When the latch of a drive carrier lets go, this spring throws the handle open. Datum: the handle's vertical pivot axis, at mid-height of the carrier.

It sits round a 3.6 mm collar on the handle, between the hub's top at 3.0 mm and the underside of a fixed ear at 5.3 mm above the datum. The handle swings 60°. Fully open it should still feel at least 1.5 N·mm, so that it stays against its stop. One end pushes on the handle's frame beside the hub, on a face 2.3 mm to the left of the axis when the handle is shut. The other rests in a slot of the fixed housing, which begins 3.2 mm behind the axis and is 1.5 high below the ear's underside and 2.2 deep. Seen from the front, the slot runs from 2.2 left of the axis to 0.8 right of it, and its right edge takes the push.

The handle is fitted with the spring already wound in a fixture. It should last 500 swaps in indoor air. Order quantity: 200,000 a year.

There are 2.3 mm of height, which suits a flat torsion coil of thin wire. I take 0.35 mm stainless spring wire, made on an automatic coiler. About 4.6 turns at a pitch of 0.37 stand 2.05 mm high.

The mean diameter is 4.2, so the bore of 3.85 clears the collar with the handle shut, when the coil is wound tightest. The program draws it in that state. It must be coiled 105° more open, with 4.29 turns of 4.49 mean diameter; coiled as drawn, it would not push the shut handle at all. The rate is 190,000 × 0.35⁴ / (64 × 4.2 × 4.6) = 2.3 N·mm per radian. With 45° of preload the open handle feels 1.8 N·mm; shut, at 105°, it feels 4.2. The wire then sees about 1,000 MPa, which hard-drawn stainless of this size bears.

Both legs are straight and leave the coil at a tangent, so there are no extra bends. The one to the handle is 2.6 mm long. The other is 4.5 and reaches into the housing's slot.

CAD program (FreeCAD, mm):

```python
"""Lever spring, drawn as wound with the handle shut.

The origin is on the pivot axis, 3.275 above the brief's datum, level with
the middle of the wire where the coil starts. Z is up and -Y points to the rear.
"""

import FreeCAD as App
import Part
from FreeCAD import Vector

WIRE = 0.35
COIL_R = 2.1
COIL_PITCH = 0.37
COIL_TURNS = 4
LEG_ANGLE = 30
BEZEL_LEG = 4.5
LEVER_LEG = 2.6
COIL_ANGLE = 360 * COIL_TURNS + 180 + LEG_ANGLE


def spring_path():
    """The lever spring's wire, from the lever's leg up to the bezel's."""
    helix = Part.makeHelix(COIL_PITCH, COIL_PITCH * COIL_ANGLE / 360, COIL_R)
    coil = helix.Edges[0]
    first, last = coil.FirstParameter, coil.LastParameter
    start, end = coil.valueAt(first), coil.valueAt(last)
    lever_leg = Part.makeLine(start - coil.tangentAt(first) * LEVER_LEG, start)
    bezel_leg = Part.makeLine(end, end + coil.tangentAt(last) * BEZEL_LEG)
    return Part.Wire([lever_leg, coil, bezel_leg])


path = spring_path()
leg = path.Edges[0]
profile = Part.Wire(
    Part.makeCircle(
        WIRE / 2, leg.valueAt(leg.FirstParameter), leg.tangentAt(leg.FirstParameter)
    )
)
result = path.makePipeShell([profile], True, False)
Part.show(result)
```
